This small link keeps a circuit board in line with the ferrite core at the front of a proximity switch until resin fixes both. From its front face, where a foam ring with a 1.5 mm hole rests, the core lies 1.0 to 4.6 mm ahead with a 1.5 mm hole on the axis and must stay free to slide by a few tenths; a plastic floor closes that hole at 4.6 mm. The board starts 0.8 mm behind the face, is 1.6 mm thick and centred on the axis, and has an end notch 1.5 mm wide and 2.8 mm deep; its components begin 3.3 mm from its end. It carries only the foam's light push, the shop's moulds have no side slides, and 200,000 are made each year.

Two alignments are asked for: a sliding one to the core and a fixed one to the board. One PBT-GF30 moulding does both.

The peg is 1.35 mm across, 0.15 mm under the core's hole, and 3.8 mm long. It reaches 2.8 mm into the core and stops 0.8 mm short of the floor ahead, so it never takes the push from the foam.

The body is 3.8 mm across and 3 mm long. Two slots 1.9 mm wide take the board with 0.15 mm on each face for glue. The 1.2 mm web between them sits in the board's notch and centres it sideways. The body ends 2.2 mm along the board, clear of the components. The slots are open to the rear, so the mould pulls straight off.

The part in FreeCAD (millimetres):

```python
"""Board holder."""

import FreeCAD as App
import Part
from FreeCAD import Vector

CORE_HOLE = 1.5
HOLDER_D, HOLDER_L, HOLDER_FLOOR, HOLDER_WEB = 3.8, 3, 0.8, 1.2
PEG_L, PEG_LEAD, PEG_PLAY, SLOT_PLAY = 3.8, 0.2, 0.15, 0.3
BOARD_T = 1.6

holder = Part.makeCylinder(HOLDER_D / 2, HOLDER_L)

slot_w = BOARD_T + SLOT_PLAY
slot = Part.makeBox(HOLDER_D, slot_w, HOLDER_L, Vector(HOLDER_WEB / 2, -slot_w / 2, HOLDER_FLOOR))
holder = holder.cut([slot, slot.rotated(Vector(0, 0, 0), Vector(0, 0, 1), 180)])

peg = Part.makeCylinder((CORE_HOLE - PEG_PLAY) / 2, PEG_L, Vector(0, 0, -PEG_L))
tip = [e for e in peg.Edges if abs(e.CenterOfMass.z + PEG_L) < 1e-4]
peg = peg.makeChamfer(PEG_LEAD, tip)

result = holder.fuse(peg).removeSplitter()
Part.show(result)
```
